Six bearing hubs in a palletizing robot's levelling linkage and wrist each need a cover that keeps grease in and dust out, and also holds the outer bearing ring in place. The hub is at least 89 mm across at its mouth, with a 62 mm H7 bore and six M5 threads on a 75 mm circle. From the hub's mouth, a 62 mm shim on the bearing lies 12.5 mm deep, and in the four hubs on the linkage's rods a 38 mm washer with its screw head rises to 1.75 mm below the mouth. The bearing pushes outward with up to 3 kN. Fresh grease must go in through an M6x1 nipple with a 5.5 mm thread, on the joint's axis. At 300 robots a year, 1,800 covers are wanted.

The cover is a round piece with a fit, a seal and a load, so it is turned from 6061-T6. A 61.96 mm spigot, 12.5 mm long, slides into the bore and presses on the shim. Its wall is 5 mm, and 3.45 mm under the seal's groove, where 3,000 N on 600 mm² gives 5 MPa; the 52 mm recess clears the turning washer.

An O-ring of 2 mm cord lies in a groove 1.55 mm deep on the spigot and is squeezed by about a fifth. Spigot, groove and recess are cut in one chucking, so they run true together. The flange is 88 mm across, inside the hub's edge, and 6 mm thick, which holds the nipple's whole thread in the middle. Each of six M5 screws takes 500 N of the thrust. Paint covers the outside.

The part in OpenSCAD (millimetres):

```openscad
// Link cap.

$fn = 180;

LEAD = 1;  // chamfer of each free edge
SLIP = 0.04;
CLEAR = 5.5;  // clearance hole for M5
BEARING_OUTER = 62;  // taper roller bearing 30206, 30 x 62 x 17.25
BEARING_WIDTH = 17.25;
SHIM = 1;  // DIN 988; its thickness is picked to set the preload of a pair of taper roller bearings
GROOVE = [1.55, 2.7];  // depth, width
HUB_WIDTH = 60;
SEAL_LAND = 12;
LINK_CAP = [88, 6, 75];  // diameter, thickness, pitch circle
CAP_RING_Z = -5;
NIPPLE = 6;
LINK_SPIGOT = HUB_WIDTH - SEAL_LAND - 2 * BEARING_WIDTH - SHIM;
eps = 0.01;

// Places on a pitch circle.
module circle_of(d, count, start = 0) {
    for (k = [0 : count - 1])
        rotate([0, 0, start + 360 * k / count])
            translate([d / 2, 0, 0])
                children();
}

// A through hole in the flange.
module hole(d) {
    translate([0, 0, -eps])
        cylinder(d = d, h = LINK_CAP[1] + 2 * eps);
}

module cap_outside() {
    r = (BEARING_OUTER - SLIP) / 2;
    flange_r = LINK_CAP[0] / 2;
    top = LINK_CAP[1];
    floor_r = BEARING_OUTER / 2 - GROOVE[0];
    groove_start = CAP_RING_Z - GROOVE[1] / 2;
    groove_end = CAP_RING_Z + GROOVE[1] / 2;

    rotate_extrude()
        polygon([
            [0, -LINK_SPIGOT],
            [r - LEAD, -LINK_SPIGOT],
            [r, LEAD - LINK_SPIGOT],
            // a square groove
            [r, groove_start],
            [floor_r, groove_start],
            [floor_r, groove_end],
            [r, groove_end],
            [r, 0],
            [flange_r - LEAD, 0],
            [flange_r, LEAD],
            [flange_r, top - LEAD],
            [flange_r - LEAD, top],
            [0, top]
        ]);
}

module cap_inside() {
    r = BEARING_OUTER / 2 - 5;

    rotate_extrude()
        polygon([
            [0, -LINK_SPIGOT - eps],
            [r + 0.5 + eps, -LINK_SPIGOT - eps],
            [r, 0.5 - LINK_SPIGOT],
            [r, 0],
            [0, 0]
        ]);
}

difference() {
    cap_outside();
    cap_inside();
    circle_of(LINK_CAP[2], 6, 30) hole(CLEAR);
    hole(NIPPLE);
}
```
